- Locates a tool pot that has swung down to its change position in a tool magazine, while an arm grips the tool. Frame: x right, y rearward, z up from the disc's axis, in mm.
- The pot is glass-filled nylon, a Ø57 barrel. Lowered, it stands upright at x = 0, y = 142, from z = -350.5 up. It swings in from the front about a pin at z = -257.5.
- The seat stands in a pocket of the iron body, 68 wide at the front and 64.5 at the back, between z = -345 and -224. At its back is an upright groove, 52 wide and 5 deep, with its floor at y = 182 and M6 holes at x = ±18, z = -325.
- The arm's sprung finger pushes the tool sideways with about 4.2 N/mm × 33 mm = 139 N at z = -367. At z = -325 that makes 139 × 110 / 67.5 = 226 N.
- A separate stop takes the air cylinder's force.
- Coolant and chips. 400 a year.

The pot must stop in the same place each time, yet land softly on a moulded barrel. I mill a cradle from acetal, which doesn't scar the pot; at 400 a year a mould isn't worthwhile.

The bore is 57.1 mm, so the barrel has 0.05 mm on each side. The cradle holds only the rear of it and ends at y = 150, 8 mm behind the pot's axis, because the pot arrives from the front.

The arm pushes sideways, and two screws alone could slip. A 51.8 mm tongue lies in the body's groove with 0.1 mm on each side and takes that push.

That play is why the seat isn't of cast PA6, which takes up coolant and grows by 1% or more. That is 0.5 mm on the tongue against 0.2 mm of play in all, so it would jam in the groove. Acetal grows by about 0.1 mm, which leaves 0.1 mm of play.

The block is 62 mm wide and 20 mm high. Its horns are thinnest at the tips. Some 5 mm behind them they are 5.6 mm thick, and the stress is about 226 × 5 / (20 × 5.6² / 6) = 11 MPa, low for acetal.

The screw heads sit in 12.5 mm counterbores, over 6 mm of material.

The part in OpenSCAD (millimetres):

```openscad
// Pot seat, of acetal, which hardly swells in coolant. Its tongue lies in a groove of the body, and takes the arm's side load.

$fn = 96;

POT_R = 28.5;
PIVOT_Y = 93;
PIVOT_OFF = 49;
POCKET_BACK = 182;
SEAT_Z = -325;
SEAT_H = 20;
SEAT_W = 62;
SEAT_TONGUE = 52;
SEAT_GROOVE = 5;
SEAT_FOOT = 6;
eps = 0.01;

centre = PIVOT_Y + PIVOT_OFF;
shoulder = POCKET_BACK - SEAT_GROOVE - 5;
side = [
    [SEAT_W / 2, centre + 8, 1],
    [SEAT_W / 2, shoulder - 4, 3],
    [SEAT_TONGUE / 2 - 0.1, shoulder, 6.5],
    [SEAT_TONGUE / 2 - 0.1, POCKET_BACK, 1]
];

function xy(p) = [p[0], p[1]];
function unit(v) = v / norm(v);

// The arc of radius r that rounds corner b between a and c.
function arc(a, b, c, r, steps = 24) =
    let (
        u = unit(a - b),
        v = unit(c - b),
        half = acos(u * v) / 2,
        mid = b + unit(u + v) * r / sin(half),
        start = b + u * r / tan(half) - mid,
        from = atan2(start[1], start[0]),
        turn = sign(cross(-u, v)) * (180 - 2 * half)
    )
    [for (i = [0:steps]) mid + r * [cos(from + turn * i / steps), sin(from + turn * i / steps)]];

// A polygon; each corner is rounded to the radius that is its third number.
module rounded(outline) {
    n = len(outline);
    polygon([
        for (i = [0:n - 1])
            each arc(xy(outline[(i + n - 1) % n]), xy(outline[i]), xy(outline[(i + 1) % n]), outline[i][2])
    ]);
}

// A screw hole towards the back, with room for the head and the driver in front of the foot.
module seat_screw() {
    rotate([-90, 0, 0]) {
        translate([0, 0, -30]) cylinder(d = 12.5, h = 30);
        translate([0, 0, -eps]) cylinder(d = 6.6, h = SEAT_FOOT + 2 * eps);
    }
}

difference() {
    translate([0, 0, SEAT_Z - SEAT_H / 2])
        linear_extrude(SEAT_H)
            rounded(concat(side, [for (i = [len(side) - 1:-1:0]) [-side[i][0], side[i][1], side[i][2]]]));

    translate([0, centre, SEAT_Z - SEAT_H / 2 - eps])
        cylinder(r = POT_R + 0.05, h = SEAT_H + 2 * eps, $fn = 192);

    for (x = [-18, 18])
        translate([x, POCKET_BACK - SEAT_FOOT, SEAT_Z]) seat_screw();
}
```
